Needed: the rear wall of an outdoor stove cart with two compartments, 4,000 a year. Positions count from the cart's middle (x, right positive, seen from the front) and from the floor.

1. The opening is 810 mm wide between posts and 704 mm high between the floor and the worktop's lip. Nothing may pass the cabinet's rear plane.
2. Threads for M4 screws wait in floor and lip at x 0 and ±320, 17 mm in front of the rear plane.
3. The divider's flange meets the panel 34 mm in front of that plane, with M4 screws at x 16, 102 and 602 mm up.
4. A cylinder hook is clamped on two M5 studs at x 183 and 287, 400 mm up, pulling forward with 80 N in all. Their channel, 40 mm high and 392 long, is welded behind the panel from x 6 to 398.
5. Each compartment needs 129 cm2 of vents, as high as possible but below 679 mm. Rain must not run in.

The panel has to reach from the rear plane to the divider, 34 mm further in, so I fold its four flanges backward by exactly that. The screws then sit midway across the depth of the top and bottom flanges and are reached from behind the cart. A width of 808 mm leaves 1 mm at each post. The height needs play too: at 704 mm, the same as its opening, folding tolerance or the coat can make the panel jam. So it is 703 mm high and stands on the floor, with 1 mm free under the worktop's lip; the screws still draw the thin flanges onto floor and lip.

The channel carries the pull of the hook to the divider at one end and to the panel's right flange at the other. That flange takes about 47 of the 80 N. As a beam 34 mm deep and 703 long it sees some 70 MPa even without the sheet's help, half the 140 MPa at which DC01 may yield, so 0.6 mm DC01 steel is enough. It is punched, folded and powder coated after the channel is welded on.

For the vents I press louvres, which need no separate grille. Each is 100 mm long and stands 8 mm out, well inside the flanges, and opens downward so that rain runs off it. One gives about 6.8 cm2, so 21 in each compartment make 142 cm2. They end at 675 mm, just under the limit.

The model, in CadQuery:

```python
"""Back panel."""

import cadquery as cq

WIDTH = 900
TOP = 905
POST = 45
LINER_T = 0.6
BEND_R = 1.5
RELIEF = 0.5  # corner notches reach this far past the bends
APRON = 45
FLOOR = 156
WALL_H = TOP - APRON - FLOOR
WALL_Z = FLOOR + WALL_H / 2
WALL_PLAY = 1  # free under the worktop's lip, so that the panel slides in
LEDGE = 34
LIP = 12
FLANGE = 28
M5_CLEAR = 5.5
M4_CLEAR = 4.5
LOUVRE_L, LOUVRE_W, LOUVRE_H, LOUVRE_X = 100, 16, 8, 220  # 142 cm2 high in each bay; ANSI Z21.58 asks 129 for a 20 lb cylinder
CYLINDER_X = 235
RETAINER_Z = 576
RETAINER_PITCH, RETAINER_STUD = 104, -20
SIDES = (-1, 1)

# The panel lies on its front face, and z points to the cart's rear: x runs against the cart's x, y is up from WALL_Z.
# The heights above count from the ground, 156 mm under the cart's floor; y = 0 is 352 mm above that floor.
DIVIDER_BACK_SCREWS = [(LIP - FLANGE, s * 250) for s in SIDES]
BACK_SCREWS = [(x, LEDGE / 2) for x in (-320, 0, 320)]
RETAINER_STUDS = [(-CYLINDER_X + s * RETAINER_PITCH / 2, RETAINER_Z + RETAINER_STUD - WALL_Z) for s in SIDES]


def folded(span, length, high, t):
    """A strip of thickness t, span wide outside, with both ends bent up along y."""
    outer = (
        cq.Workplane("XY")
        .box(span, length, high, centered=(True, True, False))
        .edges("|Y and <Z")
        .fillet(BEND_R + t)
    )
    inner = (
        cq.Workplane("XY", origin=(0, 0, t))
        .box(span - 2 * t, length, high, centered=(True, True, False))
        .edges("|Y and <Z")
        .fillet(BEND_R)
    )
    return outer.cut(inner)


def pan(w, d, t, x_flange, y_flange):
    """A pan, w x d outside, on z = 0."""
    notch = 2 * (BEND_R + t + RELIEF)
    across = folded(w, d - notch, x_flange, t)
    along = folded(d, w - notch, y_flange, t).rotate((0, 0, 0), (0, 0, 1), 90)
    return across.union(along)


louvre = (
    cq.Workplane("YZ")
    .polyline([(-LOUVRE_W / 2, 0), (LOUVRE_W / 2, 0), (-LOUVRE_W / 2, LOUVRE_H)])
    .close()
    .extrude(LOUVRE_L / 2, both=True)
    .intersect(
        cq.Workplane("XZ")
        .polyline([
            (-LOUVRE_L / 2, 0),
            (LOUVRE_L / 2, 0),
            (LOUVRE_L / 2 - LOUVRE_H, LOUVRE_H),
            (-LOUVRE_L / 2 + LOUVRE_H, LOUVRE_H),
        ])
        .close()
        .extrude(LOUVRE_W, both=True)
    )
)

# stands on the floor, so all the play is at the top
panel = pan(WIDTH - 2 * POST - 2, WALL_H - WALL_PLAY, LINER_T, LEDGE, LEDGE).translate((0, -WALL_PLAY / 2, 0))

# high vents, pressed up out of the sheet
for s in SIDES:
    vents = (
        cq.Workplane("XY", origin=(s * LOUVRE_X, 240, 0))
        .rarray(110, 25, 3, 7)
        .eachpoint(lambda loc: louvre.val().moved(loc))
    )
    panel = panel.union(vents.translate((0, 0, LINER_T))).cut(vents)

# screw holes through the flanges, then through the sheet
panel = panel.cut(
    cq.Workplane("XZ").pushPoints(BACK_SCREWS).circle(M4_CLEAR / 2).extrude(WALL_H, both=True)
)
panel = panel.cut(
    cq.Workplane("XY").pushPoints(DIVIDER_BACK_SCREWS).circle(M4_CLEAR / 2).extrude(2, both=True)
)
panel = panel.cut(
    cq.Workplane("XY").pushPoints(RETAINER_STUDS).circle(M5_CLEAR / 2).extrude(2, both=True)
)

result = panel
```
